The right leg of a walking assist swings about a point C above its saddle, guided by an arc rail on a spindle.

Datum C: X to the rear, Y up, Z to the right.
- Spindle: 10 mm, along X through C. Two bushes, 12 x 8, centred at X = 147.2 and 169.9; neighbours start 1.1 mm beside each, but 5.6 mm behind the first.
- Rollers: 16 mm across, reaching in to Z = 9.3 with their pins, centres on radius 159.5. They cover 23.5° to 46° behind plumb and swing 52° forward and 30° back, onto 5 mm rubber stops.
- A lid closes the rail at Z = 17.9, with thirteen M3 screws on radius 145.5. A cable trough lies on the back, Z = 6, with four M3 on radius 145.2.
- Side swing, 5° in and 30° out, ends on 8 mm buffers at Y = 19, Z = ±17.
- Leg force 475 N through C; single rollers press 1,120 N inward and 830 N outward.
- 30 a year.

475 N through C hangs far in front of the spindle, so the front eye takes 475 x 169.9 / 22.7 = 3,550 N. That is 44 MPa on its bush, and it calls for strong metal: 7075-T6, milled from plate and anodised.

The arc covers radii 141 to 172 mm. Its groove is 16.2 mm wide, 0.2 mm more than the rollers, and 8.9 mm deep over a 3 mm floor. The outer wall is 4.4 mm thick, with a 1 mm radius at its root against cracking. The inner wall is 10.4 mm, because it holds the lid's screws.

Two fingers, 8 mm wide, rise from the rear end to round eyes of 11 mm radius. They flare into the rail on both sides, and a gusset carries the parts that stand beside the arc. The rear finger runs on above its eye as a tail, whose two faces meet the side buffers.

A hand meets the cut edges, and milling alone would leave them sharp enough to cut it. They are broken by 0.3 mm in milling, before the rail is anodised. The program names this size for the maker and doesn't draw it.

The part in FreeCAD (millimetres):

```python
"""Rail right. It is drawn as a left one and mirrored: in the result Z points to the left, so the brief's Z = 6 to 17.9 is -6 to -17.9 here."""

import math
import FreeCAD as App
import Part
from FreeCAD import Vector

SIDE_RANGE = (-5, 30)
HIP_RANGE = (-30, 52)
RAIL_IN, RAIL_OUT, RAIL_FRONT = 141, 172, -36
RAIL_BACK = 6
RAIL_FACE = 17.9
GROOVE_FLOOR = 9
ROLLER_R, ROLLER, GROOVE_W, GROOVE_ROOT = 159.5, (7, 16, 7.8), 16.2, 1  # needle track rollers RSTO5
ROLLERS = (23.5, 30, 39.5, 46)  # degrees behind plumb
RAIL_SCREW_R = 145.5
RAIL_SCREWS = [-32 + 8.75 * k for k in range(13)]
RAIL_SINK = 6.8
RAIL_STOP_T = 5
LID_RUN_OUT = 0.9
BUSH_D = 12
KNUCKLE = 8
KNUCKLE_GAP = 1.1
KNUCKLE_BASE = 22.7
KNUCKLE_R, KNUCKLE_DROP, KNUCKLE_BLEND, KNUCKLE_FLARE = 11, 16, 5, (36, 15)  # the flare meets the rail's back so far down, with this radius
SIDE_STOP = (17, 19)
SIDE_BUFFER = (8, 28)
TAIL = 26
TROUGH_SCREWS = [(a + b) / 2 for a, b in zip(RAIL_SCREWS[1::3], RAIL_SCREWS[2::3])]
TROUGH_SCREW_R = 145.2
TROUGH_THREAD = 7
YOKE_FRONT = 123.5
YOKE_CHEEK = 9.5


def polar(r, angle, about=(0, 0)):
    return about[0] + r * math.cos(math.radians(angle)), about[1] + r * math.sin(math.radians(angle))


def plumb(r, angle):
    """A point of the rail, so many degrees behind plumb."""
    return polar(r, angle - 90)


def slope(line):
    return math.degrees(math.atan2(line[1][1] - line[0][1], line[1][0] - line[0][0]))


ROLLER_SPAN = math.degrees((ROLLER[1] / 2 + RAIL_STOP_T - GROOVE_W / 2) / ROLLER_R)  # from a roller at its stop to the centre of the groove's end
GROOVE = (ROLLERS[0] - HIP_RANGE[1] - ROLLER_SPAN, ROLLERS[-1] - HIP_RANGE[0] + ROLLER_SPAN)
KNUCKLES = [YOKE_FRONT + YOKE_CHEEK + KNUCKLE_GAP + base + right for base in (0, KNUCKLE_BASE) for right in (0, KNUCKLE + KNUCKLE_GAP)]  # left and right in turn
RAIL_HOLES, TROUGH_HOLES = [plumb(RAIL_SCREW_R, a) for a in RAIL_SCREWS], [plumb(TROUGH_SCREW_R, a) for a in TROUGH_SCREWS]


def closed(spans):
    """A face from (start, middle, end) arcs or single points, joined by straight lines."""
    edges = []
    for span, following in zip(spans, spans[1:] + spans[:1]):
        if len(span) == 3:
            edges.append(Part.Arc(*[Vector(x, y, 0) for x, y in span]).toShape())
        if math.dist(span[-1], following[0]) > 1e-6:
            edges.append(Part.LineSegment(Vector(*span[-1], 0), Vector(*following[0], 0)).toShape())
    return Part.Face(Part.Wire(edges))


def belt(circles):
    """The outline that runs anticlockwise round circles (x, y, r); a negative r is a hollow, 0 a corner."""
    ways = [slope((a, b)) - math.degrees(math.asin((b[2] - a[2]) / math.dist(a[:2], b[:2]))) - 90 for a, b in zip(circles, circles[1:] + circles[:1])]
    spans = []
    for (x, y, r), come, go in zip(circles, ways[-1:] + ways, ways):
        turn = (go - come) % 360 if r > 0 else -((come - go) % 360)
        spans.append([polar(r, come + turn * f, (x, y)) for f in ((0, 0.5, 1) if r else (0,))])
    return closed(spans)


def cornered(points):
    """A polygon (x, y, r) with each corner rounded by its r."""
    spans = []
    for a, p, b in zip(points[-1:] + points, points, points[1:] + points[:1]):
        r, come, go = (*p, 0)[2], slope((a, p)), slope((p, b))
        turn = (go - come + 180) % 360 - 180
        side = math.copysign(90, turn)
        centre = polar(r, come + side, polar(-r * math.tan(math.radians(abs(turn) / 2)), come, p))
        spans.append([polar(r, come - side + turn * f, centre) for f in (0, 0.5, 1)] if r else [p[:2]])
    return closed(spans)


def arc_slot(r, width, a0, a1):
    end = lambda a, k: [polar(width / 2, a + k + t, polar(r, a)) for t in (0, 90, 180)]
    side = lambda radius, angles: [polar(radius, a) for a in angles]
    return closed([side(r + width / 2, (a0, (a0 + a1) / 2, a1)), end(a1, 0), side(r - width / 2, (a1, (a0 + a1) / 2, a0)), end(a0, 180)])


def layer(face, z0, z1):
    """Extrudes a face from one level to another."""
    return face.translated(Vector(0, 0, z0)).extrude(Vector(0, 0, z1 - z0))


def rounds(points, d, z0, z1):
    """Holes from one level to another."""
    return [Part.makeCylinder(d / 2, z1 - z0, Vector(x, y, z0)) for x, y in points]


def cones(points, d, z):
    """Countersinks of 90 degrees, d across at level z, that narrow upwards."""
    return [Part.makeCone(d / 2, 0, d / 2, Vector(x, y, z)) for x, y in points]


ALONG_X = App.Rotation(Vector(1, 1, 1), 120)  # sketch (Y, Z), along X


def tail_faces():
    """Across the tail: the faces that meet the buffers at the ends of the side swing."""
    (p, q), r = SIDE_STOP, SIDE_BUFFER[0] / 2
    inward, outward = (math.radians(abs(a)) for a in SIDE_RANGE)
    return round(r + q * math.sin(outward) - p * math.cos(outward), 1), round(p * math.cos(inward) - q * math.sin(inward) - r, 1)


def nosed(arc):
    """The rail's front end is rounded more below than above."""
    for r, radius in ((13, RAIL_OUT), (4, RAIL_IN)):
        corner = plumb(radius, RAIL_FRONT)
        arc = arc.makeFillet(r, [e for e in arc.Edges if math.dist((e.CenterOfMass.x, e.CenterOfMass.y), corner) < 0.01])
    return arc


def rail_side(knuckles):
    """The rail in side view, with a finger for each knuckle; a gusset carries a finger that stands beside the arc."""
    root, (front, rear) = -KNUCKLE_DROP, knuckles
    first = RAIL_FRONT - 90
    last_out, last_in = (math.degrees(math.asin(root / r)) for r in (RAIL_OUT, RAIL_IN))
    arc = closed([
        [polar(RAIL_OUT, a) for a in (first, (first + last_out) / 2, last_out)],
        [polar(RAIL_IN, a) for a in (last_in, (first + last_in) / 2, first)],
    ])
    start = [(front - 3.1, root - 9), (front - 3.1, root), (front, root, 3.05)]
    end = [(rear + KNUCKLE, root - 4, 20), plumb(RAIL_OUT - 0.5, 75)]
    fingers = cornered([*start, (front, TAIL), (front + KNUCKLE, TAIL), (front + KNUCKLE, root, KNUCKLE_BLEND), (rear, root, KNUCKLE_BLEND), (rear, TAIL), (rear + KNUCKLE, TAIL), *end])
    return nosed(layer(arc, -20, 30)).fuse(layer(fingers, -20, 30)).removeSplitter()


def knuckle_section(tailed):
    """Across a finger: a round eye that flares into the rail on both sides. The rear one has a tail, which meets the side buffers."""
    (drop, blend), (tail_in, tail_out), r = KNUCKLE_FLARE, tail_faces(), KNUCKLE_BLEND
    neck = math.sqrt((KNUCKLE_R + r) ** 2 - (tail_in - r) ** 2) + 0.1
    top = [(neck, tail_in - r, -r), (TAIL, tail_in, 0), (TAIL, tail_out, 0), (r, tail_out + 2 * r, -2 * r)] if tailed else []
    return belt([(-drop - 4, RAIL_BACK, 0), (-drop, RAIL_BACK - blend, -blend), (0, 0, KNUCKLE_R), *top, (r - KNUCKLE_DROP + 1, RAIL_FACE - r, r), (-drop - 4, RAIL_FACE, 0)])


def rail_groove():
    groove = layer(arc_slot(ROLLER_R, GROOVE_W, GROOVE[0] - 90, GROOVE[1] - 90), GROOVE_FLOOR, 30)
    return groove.makeFillet(GROOVE_ROOT, [e for e in groove.Edges if e.CenterOfMass.z < GROOVE_FLOOR + 0.01])


def rail(knuckles):
    piece = Part.makeBox(400, 200 + KNUCKLE_BLEND - KNUCKLE_DROP, RAIL_FACE - RAIL_BACK, Vector(-200, -200, RAIL_BACK))
    for x, tailed in zip(knuckles, (False, True)):
        finger = layer(knuckle_section(tailed), 0, KNUCKLE)
        piece = piece.fuse(finger.transformed(App.Placement(Vector(x, 0, 0), ALONG_X).toMatrix()))
    piece = piece.removeSplitter().common(rail_side(knuckles)).removeSplitter()
    piece = piece.cut(rail_groove())
    piece = piece.cut(rounds(RAIL_HOLES, 3.4, -20, 30))
    piece = piece.cut(cones(RAIL_HOLES, RAIL_SINK, RAIL_BACK))
    piece = piece.cut(rounds(TROUGH_HOLES, 3, 0, RAIL_BACK + TROUGH_THREAD))
    piece = piece.cut(rounds(TROUGH_HOLES, 2.5, 0, RAIL_BACK + TROUGH_THREAD + LID_RUN_OUT))
    piece = piece.cut(Part.makeCylinder(BUSH_D / 2, 60, Vector(120, 0, 0), Vector(1, 0, 0)))
    return piece.removeSplitter()


result = rail(KNUCKLES[1::2]).mirror(Vector(0, 0, 0), Vector(0, 0, 1))
Part.show(result)
```
